- Seals the flat lid of a drone's motor pod, which holds a motor controller. Rain, hosing and chemical spray come from outside; the lid gets warm.
- Datum: the pod's axis.
- Pod rim: flat, 96.8 mm outside, with a 92.8 mm room inside it. Four screw bosses, 6.5 mm across, stand in the room on an 87 mm circle, at 45 degrees to the arm. M3 screws pass into them.
- Lid: a flat metal plate on the other side.
- The controller is fixed to the lid and reaches up to 38.9 mm from the axis; it must pass through as the lid closes.
- The lid comes off for service and goes back in the field.
- 1,200 a year.

Silicone stands the warm lid and recovers when the lid is reopened. Both faces are flat, so a ring cut by laser from 1 mm sheet does the job and needs no tool.

The rim is only 2 mm wide, too narrow for a ring that must stay in place while the lid is offered up from below. I therefore widen the ring inward to a 79 mm bore. The four screws then pass through it and locate it, with 2.3 mm of rubber left inside each 3.4 mm hole and 3.2 mm outside.

The bore can't go much smaller: at 39.5 mm radius it clears the controller by 0.6 mm.

The screws squeeze the sheet from 1 mm to about 0.8 mm. The outside matches the rim at 96.8 mm, so nothing sticks out to catch the hose.

The model, in FreeCAD:

```python
"""Pod gasket."""

import math
import FreeCAD as App
import Part
from FreeCAD import Vector


def sin(angle):
    return math.sin(math.radians(angle))


def cos(angle):
    return math.cos(math.radians(angle))


def ring(radius, count, start=0):
    return [(radius * cos(start + 360 * k / count), radius * sin(start + 360 * k / count)) for k in range(count)]


CLEAR = {3: 3.4, 4: 4.5, 5: 5.5}  # clearance holes
POD_RIM_R = 48.4
POD_BOSSES = ring(43.5, 4, 45)
GASKET_T = 1
GASKET_BORE = 79

gasket = Part.makeCylinder(POD_RIM_R, GASKET_T)
gasket = gasket.cut(Part.makeCylinder(GASKET_BORE / 2, GASKET_T))
for x, y in POD_BOSSES:
    gasket = gasket.cut(Part.makeCylinder(CLEAR[3] / 2, GASKET_T, Vector(x, y, 0)))

result = gasket
Part.show(result)
```
